This is the top layer of a soft pad worn on the back of the hand, which carries the drives of a force-feedback glove.

Datum: x toward the thumb, y toward the wrist.

- A stiff sheet lies below it, x -30 to 54 and y -34 to 29. The layers are sewn together outside that sheet.
- Two rigid seats stand 2 mm high on the sheet and must come up past this layer, so that the drives rest on them alone. Each is 29 mm along y and 17 mm along x, with 2 mm corners. Centres: (3.5, -3.8), square; (43.6, -2.5), turned 4.5° clockwise from above.
- The hand below spans x -50 to 49. The pad should cover it and follow its little-finger side.
- Room on the hand: 135 mm across, 95 mm along.
- Worn against warm skin; one needed a year.

Leather suits a layer that is sewn, bent and cut with windows, because a cut edge does not fray. At 1.5 mm it leaves the 2 mm seats 0.5 mm proud, so the drives touch the seats and not the leather.

The outline is 122 × 75 mm. That leaves 6 mm round the stiff sheet at the front, rear and thumb side, room for a seam 3 mm from the edge. Toward the little finger the flap runs 32 mm past the sheet, and that end stays soft. It is bowed by 11 mm, with 12 mm corners; the other corners are 6 mm. A 13 × 2.6 mm slot lies near the bowed end.

The two windows are 29.4 × 17.4 mm, which gives each seat 0.2 mm all round. A laser cuts outline, slot and windows in one setting, so they stay in register. The outer rim is then burnished to a 0.6 mm round by hand.

CAD program (CadQuery, mm):

```python
"""Pad flap."""

import cadquery as cq

PAD_LEFT, PAD_RIGHT, PAD_FRONT, PAD_REAR = -62, 60, -40, 35
PAD_MID = (PAD_FRONT + PAD_REAR) / 2
PAD_BOW, PAD_R_LEFT, PAD_R_RIGHT = 11, 12, 6
PLY, PLY_EDGE = 1.5, 0.6  # the plies' edges are burnished round by hand
STIFFENER_PLAY = 0.2
SEAT_L, SEAT_W, SEAT_R, SEAT_INSET = 29, 17, 2, 1  # under each black servo, from the stiffener up through the flap
SLOT_X, SLOT_LENGTH, SLOT_WIDTH = -48.5, 13, 2.6
BLACK_LENGTH, BLACK_NOSE = 31, 6.25
MIDDLE = ((-6, -13, 0), 0)  # each servo's output on the flap, and its yaw
INDEX = ((33.4, -11, 0), -4.5)


def pad_blank():
    corner = PAD_LEFT + PAD_BOW
    return (
        cq.Workplane("XY")
        .moveTo(corner, PAD_FRONT)
        .lineTo(PAD_RIGHT, PAD_FRONT)
        .lineTo(PAD_RIGHT, PAD_REAR)
        .lineTo(corner, PAD_REAR)
        .threePointArc((PAD_LEFT, PAD_MID), (corner, PAD_FRONT))
        .close()
        .extrude(PLY)
        .edges("|Z").edges("<X").fillet(PAD_R_LEFT)
        .edges("|Z").edges(">X").fillet(PAD_R_RIGHT)
    )


def seat_outline(more=0):
    return (
        cq.Sketch()
        .rect(SEAT_L + 2 * more, SEAT_W + 2 * more)
        .vertices()
        .fillet(SEAT_R + more)
        .reset()
    )


def seat_places():
    """At z = 0, here the flap's underside, below the lid and case of each black servo."""
    middle = cq.Location((BLACK_LENGTH / 2 - BLACK_NOSE, -SEAT_INSET - SEAT_W / 2, 0))
    return [cq.Location(origin, (0, 0, 1), 90 + yaw) * middle for origin, yaw in (MIDDLE, INDEX)]


slot = (
    cq.Workplane("XY")
    .center(SLOT_X, PAD_MID)
    .slot2D(SLOT_LENGTH, SLOT_WIDTH, 90)
    .extrude(PLY)
)

flap = pad_blank().faces("|Z").edges().fillet(PLY_EDGE).cut(slot)
for place in seat_places():
    seat = cq.Workplane("XY").placeSketch(seat_outline(STIFFENER_PLAY).moved(place)).extrude(PLY)
    flap = flap.cut(seat)

result = flap
```
